Between a force sensor and a plastic thigh cuff, something must join a flat face to a cone. The sensor's slider is flat, 43 mm fore and aft by 59 mm high, with four M4 threads at ±13 mm fore and aft and ±18 mm in height from its centre, the datum. The cuff's outside is a cone of 92 mm radius at the datum's height, widening upward by 3.5°; its form may be out by 0.1 mm. Four 11 mm holes in the cuff, over the threads, make room for the screws' heads and their key. It is to be held by 4 mm rivets 40° round to each side, at heights −21, 0 and 21 mm. The wearer pushes with 200 N fore and aft, on a line through the cone's centre. Four are needed a year, for use against clothing.

Three flats can touch a cone along three lines, so a plate with two bends replaces any curved or machined seat.

The saddle is 3 mm 5052-H32, laser-cut and bent with a 3 mm inside radius. Its middle is 67 mm wide at the datum, enough to cover the slider, and each wing folds by 39.9°. The bends lean 1.3° toward the cone's apex, which makes the wings lie along the taper instead of touching at one end. A 0.1 mm offset takes up the cuff's error.

It is 60 mm high, and the wings run 7 mm past the rivet line. 200 N at 92 mm is 18.4 N m, at most 9.2 N m a side. On a 60 × 3 mm section that is about 100 MPa, well below this alloy's yield.

Wing corners are rounded 5 mm, edges are tumbled and the piece is black anodised.

The model, in CadQuery:

```python
"""Thigh saddle. The origin lies on the cuff's cone, 3.1 mm from the datum on the slider's face; x points to the slider, y runs fore and aft, and z is up."""

import math
import cadquery as cq

CLEAR = {3: 3.4, 4: 4.5, 5: 5.5, 6: 6.6}  # ISO 273 medium
RIVET_HOLE = 4.2
SENSOR_RAIL_Y = 18
SADDLE_H, SADDLE_T, SADDLE_BEND_R, SADDLE_TURN, SADDLE_TIP, SADDLE_CORNER = 60, 3, 3, 40, 7, 5  # its wings touch the shell so many degrees round
SADDLE_FIT = 0.1
SADDLE_SCREWS = [(x, y) for x in (-13, 13) for y in (-SENSOR_RAIL_Y, SENSOR_RAIL_Y)]
SADDLE_RIVETS = [(way * SADDLE_TURN, z) for way in (-1, 1) for z in (-21, 0, 21)]
THIGH_FORM = (92, 3.5)  # radius and taper of the cone under the saddle


def saddle_bends(form):
    """A saddle's bend: how far it lies from the middle line, how far it leans from that line, and its angle. Both bends point to the form's apex."""
    half, taper = math.radians(SADDLE_TURN / 2), math.radians(form[1])
    lean, fold = math.atan(math.tan(half) * math.sin(taper)), 2 * math.asin(math.sin(half) * math.cos(taper))
    return (form[0] + SADDLE_FIT) / math.tan(taper) * math.sin(lean), math.degrees(lean), math.degrees(fold)


radius, taper = THIGH_FORM
apex = (0, 0, -radius / math.tan(math.radians(taper)))

reach, lean, fold = saddle_bends(THIGH_FORM)
angle = math.radians(fold)
setback = SADDLE_BEND_R * math.tan(angle / 2)  # from the bend's corner to the ends of its arc
wing = reach + SADDLE_TIP - setback
outer_r = SADDLE_BEND_R + SADDLE_T

# One half, bent from a flat strip
saddle = (
    cq.Workplane("XY")
    .transformed(rotate=(-lean, 0, 0))
    .moveTo(SADDLE_FIT, -SADDLE_T)
    .hLine(SADDLE_T)
    .vLineTo(reach - setback)
    .tangentArcPoint((-outer_r * (1 - math.cos(angle)), outer_r * math.sin(angle)))
    .polarLine(wing, 90 + fold)
    .polarLine(SADDLE_T, 180 + fold)
    .polarLine(wing, fold - 90)
    .tangentArcPoint((SADDLE_FIT, reach - setback), relative=False)
    .close()
    .extrude(SADDLE_H / 2, both=True)
)
saddle = saddle.faces(">Y").edges(">Z or <Z").fillet(SADDLE_CORNER)

# Trim at the middle and mirror
saddle = saddle.intersect(cq.Workplane("XY").box(200, 200, 200, centered=(True, False, True)))
saddle = saddle.mirror("XZ", union=True)

# Screw holes
saddle = saddle.cut(cq.Workplane("YZ").pushPoints(SADDLE_SCREWS).circle(CLEAR[4] / 2).extrude(2 * SADDLE_T))

# Rivet holes, square to the cone
for turn, z in SADDLE_RIVETS:
    rivet = cq.Workplane("YZ").center(0, z).circle(RIVET_HOLE / 2).extrude(2 * SADDLE_T)
    saddle = saddle.cut(rivet.rotate(apex, (-radius, 0, 0), turn))

result = saddle
```
